A robot's base motor drives through a pinion that is pushed onto the motor shaft against a collar. I need the part that lets one end screw hold the pinion there.

Datum is the pinion's end face, on the shaft's axis. The pinion's bore is 19 mm, chamfered 0.5 mm, with a keyway that reaches 12.2 mm from the axis. Its tooth roots are at 43 mm diameter. The shaft ends 2 mm inside the face and has an M6 thread; the socket screw's head is 10 mm across and 6 mm high. A casting floor lies 14 mm beyond the face. The screw pulls with about 9 kN. The key must not creep out. The gears run in grease at up to 3800 rpm and reverse constantly. We need 400 a year.

The screw's head is smaller than the bore, so its pull has to be carried across a 19 mm opening. A thick flat washer does it. At 30 mm diameter it bears on the pinion's face all round, covers the keyway at 12.2 mm radius and so shuts the key in, and stays inside the tooth roots.

Thickness follows from bending. The moment across a diameter is about 9000 × (10 − 4.2)/π = 16,600 N mm, and the section (30 − 6.6) × 4.76²/6 = 88 mm³, which makes 188 MPa. S235 bears that. The hole is 6.6 mm for M6. With the screw's head it takes 10.8 of the 14 mm.

It is cut by laser from 4.76 mm plate, tumbled to take off the burr, and blackened, which is enough in grease.

The model, in build123d:

```python
"""Pinion washer."""

import math
from dataclasses import dataclass
from build123d import *

def polar(r, angle, x=0, y=0):
    return x + r * math.cos(math.radians(angle)), y + r * math.sin(math.radians(angle))


def disc(d, x=0, y=0):
    return [(x, y, d / 2)]


def spans(circles):
    """The straight runs of a band that is laid anticlockwise round circles (x, y, r); a negative r is a hollow arc."""
    runs = []
    for (x0, y0, r0), (x1, y1, r1) in zip(circles, circles[1:] + circles[:1]):
        out = math.degrees(math.atan2(y1 - y0, x1 - x0) - math.acos((r0 - r1) / math.hypot(x1 - x0, y1 - y0)))
        runs.append((polar(r0, out, x0, y0), polar(r1, out, x1, y1), out))
    return runs


def wrap(circles):
    """The sketch inside that band."""
    if len(circles) == 1:
        x, y, r = circles[0]
        return Face(Wire.make_circle(r, Plane((x, y, 0))))
    runs, edges = spans(circles), []
    for (x, y, r), (_, arrive, a), (leave, onward, b) in zip(circles, runs[-1:] + runs, runs):
        turn = (b - a) % 360 if r > 0 else -((a - b) % 360)
        edges += [Edge.make_three_point_arc(arrive, polar(r, a + turn / 2, x, y), leave), Edge.make_line(leave, onward)]
    return Face(Wire(edges))


CLEARANCE = {3: 3.4, 4: 4.5, 5: 5.5, 6: 6.6, 8: 9, 10: 11, 12: 13.5}


def machine(*features):
    """Takes the features out of the part that is being built."""
    for feature in features:
        add(feature.cutters(), mode=Mode.SUBTRACT)


PLATE_T = 4.76


@dataclass(frozen=True)
class Sheet:
    """A flat piece on z = 0: its outline, its cut-outs, and holes that are drilled afterwards."""
    t: float
    outline: list
    openings: list
    drilled: list = ()


PINION_WASHER = Sheet(PLATE_T, disc(30), [disc(CLEARANCE[6])])
sheet = PINION_WASHER

with BuildPart() as piece:
    with BuildSketch():
        add(wrap(sheet.outline))
        for opening in sheet.openings:
            add(wrap(opening), mode=Mode.SUBTRACT)
    extrude(amount=sheet.t)
    machine(*sheet.drilled)

result = piece.part
```
